A slide runs between an upper and a lower track in a folded steel beam. Folding and bolting leave the distance between the tracks uncertain, so the slide's lower bearings must be packed out at assembly.

- The packing lies between a pocket's floor and the back of a bearing pad, 200 × 22.5 mm.
- The pocket is 202.4 mm long and open on one long side. Its floor ends there, 14.3 mm from the inner wall, and the pad overhangs it. Its inner corners have R10, and the floor meets the walls with R3.
- Space to share between packing and play: 3.7 mm nominal, up to 1 mm more or less. Play of 0.5 to 1 mm must remain.
- An M4 screw, 10 mm from the inner wall at mid-length, passes through; the pad may shift 1.2 mm each way along the slide.
- Load: 25 kN, through the pad.
- Oil, grease and damp.
- Four a machine, 8,000 a year.

Its thickness has to hold in damp conditions, because it sets the play. Acetal takes up little water and resists oil and grease.

The standard thickness is 3 mm, which leaves 0.7 mm of play at the nominal distance. The same outline is cut from sheets of 2 to 4 mm, and the fitter picks the one that suits. Laser cutting serves all thicknesses without a tool for each.

The outline is 194 × 19.5 mm. It stays at least 3 mm off the pocket's walls, with R7 at its two inner corners, and so lies on the flat of the floor and not on its R3. Only 11.3 mm of its width bears on that flat; the other 8.2 mm overhangs with the pad. Over the area that bears, less the slot and the corners, the load averages about 25,000 / 2,100 = 12 MPa, far below acetal's yield of some 65 MPa. A slot 8 × 5 mm gives the screw the same 2 mm of freedom each way as the pad.

The model, in CadQuery:

```python
"""Shim."""

import cadquery as cq

BEAM_W = 116
BEAM_T = 8
WALL_Y = BEAM_W / 2 - BEAM_T  # inside of the beam's walls
LINER_L = 200
LINER_PLAY = 0.5
SHIM_T = 3
POCKET_Y = 27
POCKET_R = 10
FLOOR_R = 3
LINER_SCREW_Y = 10
SLOT_L = 3
SLOT_W = 5
LINER_W = WALL_Y - LINER_PLAY - POCKET_Y

# Lies on the flat of the pocket's floor; picked from sheets of 2 to 4 so that the slide has 0.5 to 1 of play
x, r = LINER_L / 2 - FLOOR_R, POCKET_R - FLOOR_R
result = (
    cq.Workplane("XY")
    .box(2 * x, LINER_W - FLOOR_R, SHIM_T, centered=(True, False, False))
    .translate((0, FLOOR_R, 0))
    .edges("|Z and <Y")
    .fillet(r)
    .edges("|Z and >Y")
    .fillet(2)
    .moveTo(0, LINER_SCREW_Y)
    .slot2D(SLOT_L + SLOT_W, SLOT_W)
    .cutThruAll()
)
```
